The user sets the dose on our burette's controller by turning a knob, and starts it by pressing the same knob. Please design that knob. Heights are from the panel's face, which slopes at 37°.

It fits a bought encoder. The shaft is 6 mm in diameter and ends at height 10 mm; its last 7 mm have a flat that leaves 4.5 mm. Each click takes 12 N·mm. A press takes about 4.6 N and moves the shaft 0.5 mm.

Round the shaft the panel has a raised rim against spills, 11 mm outside, 8 mm inside and 1.8 mm high. Liquid running down the panel or dripping on the knob must not get over it. The screen's edge is 26 mm from the shaft's axis, and the nearest touch keys are centred 31 mm away and need room for a fingertip. Hands may be gloved and wet. We build 1,500 controllers a year, with one knob each.

Wet gloves need a large, ribbed grip. At 29 mm across, a click takes only 12 / 14.5 = 0.8 N at the edge, and 20 shallow flutes stop fingers slipping. The edge stays 11.5 mm from the screen and more than 16 mm from the key centres.

Against spills, a neck hangs inside the knob and surrounds the panel's rim. It ends 0.9 mm above the panel, so it overlaps the 1.8 mm rim by 0.9 mm, and liquid would have to climb to get in. Pressed by 0.5 mm, the neck still clears the panel by 0.4 mm. The hub inside it ends at 2.5 mm, which leaves 0.2 mm over the rim when pressed.

The hub's D-shaped socket turns the shaft by its flat. Three crush ribs, biting up to 0.12 mm, hold the knob on without a screw. The socket's roof meets the shaft's end and takes the press.

It is injection moulded in ABS. All its hollows open downward, so it needs no slides, and skirt and top are 2.2 mm thick, less about 0.6 at the flutes.

The part in FreeCAD (millimetres):

```python
"""Knob."""

import FreeCAD as App
import Part
from FreeCAD import Vector
from math import radians, tan

DRAFT = 0.75
BITE = 0.12
KNOB_NECK = 16.4
KNOB_D = 29
KNOB_Z = (3, 12.5)
KNOB_FLUTES = 20
MAIN_BOARD_TOP = -10
SHAFT_D = 6
SHAFT_FLAT = 1.5
SHAFT_L = 20

ORIGIN = Vector(0, 0, 0)
Z_AXIS = Vector(0, 0, 1)


def peg(d, start, end, draft):
    """A pin along z, d across at its start, that narrows toward its end by the draft."""
    length = abs(end - start)
    r_start = d / 2
    r_end = d / 2 - length * tan(radians(draft))
    if end > start:
        return Part.makeCone(r_start, r_end, length, Vector(0, 0, start))
    return Part.makeCone(r_end, r_start, length, Vector(0, 0, end))


def polar(shape, radius, count, start_angle):
    """Copies of a shape, evenly spaced around the z axis on this radius."""
    moved = shape.translated(Vector(radius, 0, 0))
    return [moved.rotated(ORIGIN, Z_AXIS, start_angle + i * 360 / count) for i in range(count)]


def crush_ribs(radius, start, end):
    """Three ribs 1 across, their middles on this radius, that take up the scatter of a moulded push fit."""
    return polar(peg(1, start, end, 0.5), radius, 3, 60)


def shaft(d, start, end):
    pin = Part.makeCylinder(d / 2, end - start, Vector(0, 0, start))
    return pin.cut(Part.makeBox(d, 2 * d, 10, Vector(SHAFT_FLAT, -d, SHAFT_L - 7)))


low, top = KNOB_Z
knob = peg(KNOB_D, low, top, 1.5)
top_edge = max(knob.Edges, key=lambda e: e.CenterOfMass.z)
knob = knob.makeChamfer(1, [top_edge])
# The seam of the outer face lies in a flute
knob = knob.rotated(ORIGIN, Z_AXIS, 180 / KNOB_FLUTES)
knob = knob.cut(polar(peg(2.2, low, top, -1), KNOB_D / 2 + 0.5, KNOB_FLUTES, 180 / KNOB_FLUTES))
knob = knob.cut(peg(KNOB_D - 4.4, low, top - 2.2, 1.5))
knob = knob.fuse(peg(KNOB_NECK, top - 2, 0.9, DRAFT))
knob = knob.cut(peg(KNOB_NECK - 2.4, 0.9, top - 2.2, DRAFT))
knob = knob.fuse(peg(10, top - 2, low - 0.5, DRAFT))
knob = knob.cut(shaft(SHAFT_D, SHAFT_L - 6.5, SHAFT_L).translated(Vector(0, 0, MAIN_BOARD_TOP)))
knob = knob.multiFuse(crush_ribs(SHAFT_D / 2 - BITE + 0.5, MAIN_BOARD_TOP + SHAFT_L, MAIN_BOARD_TOP + SHAFT_L - 6))
knob = knob.cut(peg(SHAFT_D + 0.6, low - 0.5, MAIN_BOARD_TOP + SHAFT_L - 6.5, 2))

result = knob.removeSplitter()
Part.show(result)
```
